- One of two front feet on which a drone lands, below a motor pod.
- Datum: the pod's flat underside and its vertical axis. The ground is 148 mm below.
- The pod's floor has a 22 mm centre hole, through which rain drains, and four M4 countersunk holes on a 38 mm circle, at 36°, 108°, 252° and 324°.
- A metal ring surrounds the top 16 mm. Its bore is 51 mm at the bottom and widens upward.
- A rubber tip 36 mm across and 6 mm thick goes underneath. Its stem is 10 mm in diameter and 4 mm long, with a 4 mm drain bore.
- Landing at 3 g: 385 N upward, with up to 190 N sideways at the ground.
- Grass, mud and rain.
- 120 a year.

Sideways load governs: 190 N at the ground bends the foot most near its top. A hollow cone suits that, growing from 36 mm at the tip to 54 mm below the ring. With a wall of about 2.3 mm the stress there is about 6 MPa, upward load included, which is low for sintered PA12. A mould for 120 a year would not pay, and powder printing makes the closed hollow in one piece. The top is a thick ring, 50.8 mm across, with four 5 mm holes for M4 brass inserts, since screws would wear threads cut in nylon. Its underside slopes at about 42° into the wall. A 22 mm bore continues the pod's drain, and the 4 mm floor has a 10 mm hole for the rubber tip's stem, through which the water leaves.

The model, in CadQuery:

```python
"""Front foot. Z points up along the pod's axis: the pod's underside is z = 110, the ground z = -38."""

import cadquery as cq

INSERT_L = {3: 4, 4: 6}  # brass inserts, in holes of d + 1
FOOT_TOP = 110
FRONT_DROP = 38  # the front feet are so much longer, as the aircraft stands on them: they keep the camera ball under its nose 60 clear of the ground
FOOT = [
    (5, 6 - FRONT_DROP),
    (18, 6 - FRONT_DROP),
    (27, 94),
    (25.4, 94),
    (25.4, FOOT_TOP),
    (11, FOOT_TOP),
    (11, 100),
    (24.2, 88),
    (16, 10 - FRONT_DROP),
    (5, 10 - FRONT_DROP),
]
FOOT_PCD = 38

result = (
    cq.Workplane("XZ")
    .polyline(FOOT)
    .close()
    .revolve(360, (0, 0, 0), (0, 1, 0))
    .faces(">Z")
    .workplane(origin=(0, 0, FOOT_TOP))
    .polarArray(FOOT_PCD / 2, 180 + 72, 3 * 72, 4)
    .hole(4 + 1, INSERT_L[4] + 2)
)
```
